- Three of these hold a brake's fixed plate at a set distance from its magnet, so 3,600 a year.
- Distance from the magnet's pole face to the plate: 6.0 mm. It sets a working gap of only 0.2 mm.
- Magnet side: a recess 4.6 mm across and 1.7 mm deep, with an M3 thread below it.
- Plate side: flat steel with a 3.4 mm hole. One M3 screw clamps the stack.
- The sliding armature hangs on the spacers by notches 6 mm wide and pushes each sideways with 19 N. It must not catch.
- Dry, with some lining dust.

Length is the size that matters, because any error goes straight into the 0.2 mm gap. The spacer is a small tube turned complete from 11SMnPb30 bar, and its 6.0 mm from shoulder to end is held to 0.02.

The outside is 5.5 mm, 0.25 mm clear of each side of the armature's notch. The bore is 3.2 mm for the screw.

A spigot 4.5 mm across sits in the magnet's recess and takes the sideways push, so the screw isn't bent. It is 1.3 long in a 1.7 recess: the shoulder seats, never the tip. The corner at its root can't be a plain one. The spigot has only 0.05 mm of room all round, so a turned radius of R0.1 there would ride on the recess's sharp edge: it would lift the shoulder by 0.013 mm if the spigot is centred, and by up to 0.1 mm on one side if it isn't, which is half the working gap. So the spigot has a groove right against the shoulder, 0.3 wide and 4.1 mm across at its floor, which leaves a wall of 0.45 mm, plenty for 19 N. A radius of R0.1 in the groove's own corner stays 0.1 mm clear of the recess's edge, even with the spigot hard to one side.

That shoulder bears on only 7.1 mm². Tightened to 0.8 N·m the screw pulls about 1.3 kN, which makes 187 MPa, so the torque must be limited.

CAD program (build123d, mm):

```python
"""Brake spacer."""

from build123d import *

BRAKE_GAP = 0.2
PLATE_T = 2.8
DISC_T = 3
SPACER_D = 5.5
SPACER_BORE = 3.2
SPIGOT_D = 4.6
SPIGOT_L = 1.3
SPIGOT_RELIEF_D, SPIGOT_RELIEF_W = 4.1, 0.3  # groove at the spigot's root, so that the shoulder seats on the pole face


def section(origin, *corners):
    """Half section of a round piece as (radius, z) about its own origin, from (diameter, height, chamfer) anticlockwise."""
    points, out = [Vector(c[0] / 2, c[1] - origin) for c in corners], []
    for k, corner in enumerate(corners):
        here = points[k]
        if len(corner) > 2:
            out += [here + (points[j] - here).normalized() * corner[2] for j in (k - 1, (k + 1) % len(points))]
        else:
            out.append(here)
    return [(round(p.X, 4), round(p.Y, 4)) for p in out]


def profile(points):
    with BuildSketch(Plane.XZ) as sketch:
        Polygon(*points, align=None)
    return sketch.sketch


SPACER_L = BRAKE_GAP + PLATE_T + DISC_T
SPACER = section(0, (SPACER_BORE, -SPIGOT_L), (SPIGOT_D - 0.1, -SPIGOT_L, 0.3), (SPIGOT_D - 0.1, -SPIGOT_RELIEF_W), (SPIGOT_RELIEF_D, -SPIGOT_RELIEF_W),
                 (SPIGOT_RELIEF_D, 0), (SPACER_D, 0), (SPACER_D, SPACER_L, 0.3), (SPACER_BORE, SPACER_L))

with BuildPart() as spacer:
    revolve(profile(SPACER), Axis.Z)

result = spacer.part
```
